Ten LED boards light each of our inspection drones, and each needs a cover that hides the board and lets the light out: 1,500 a year.

The cover lies in a recess in an aluminium housing, 49.3 × 11.3 with corners of radius 1.75 and 0.38 deep, on a ledge 1 wide, and must end flush. Under it, on the recess's centre line, sit four emitters at a pitch of 12.7, symmetrical about the middle. They are 3.45 square. Their domes end level with the housing's outer face, and the light starts 1.5 below it. At least 60° to each side of straight out must stay free. The wires leave from the board's back, 3 below the face. It gets hot, is wiped clean, and now and then scrapes along concrete.

Only 0.38 is available, and the cover must stand heat and scraping. That points to sheet metal: 5052 aluminium of just that thickness, cut by laser, tumbled and anodised. At 1,500 a year a laser needs no punch.

The outline is 49 × 11 with corners of 1.6, which leaves 0.15 a side in the recess. The ledge carries the rim all round, where it is bonded.

The light sets the windows. From 1.5 below the face, 60° needs 1.5 × tan 60° = 2.6 to each side. Windows of 6 × 6 give 3, or 63°, and clear the emitters by almost 1.3. Their corners have a radius of 0.8.

At a pitch of 12.7, bars of 6.7 remain between the windows and strips of 2.5 along the edges, enough to keep so thin a plate flat while it is handled. It is the same turned end for end or over, so it can't be fitted wrongly.

CAD program (build123d, mm):

```python
"""Lamp cover."""

from build123d import *

LED_PITCH = 12.7
LED_COUNT = 4
LED_X = [(k - (LED_COUNT - 1) / 2) * LED_PITCH for k in range(LED_COUNT)]
LED_WINDOW, LED_WINDOW_R = 6, 0.8
LAMP_COVER = (49, 11, 0.38)
LAMP_COVER_R = 1.6

with BuildPart() as part:
    with BuildSketch():
        RectangleRounded(*LAMP_COVER[:2], LAMP_COVER_R)
        with Locations(*[(x, 0) for x in LED_X]):
            RectangleRounded(LED_WINDOW, LED_WINDOW, LED_WINDOW_R, mode=Mode.SUBTRACT)
    extrude(amount=LAMP_COVER[2])

result = part.part
```
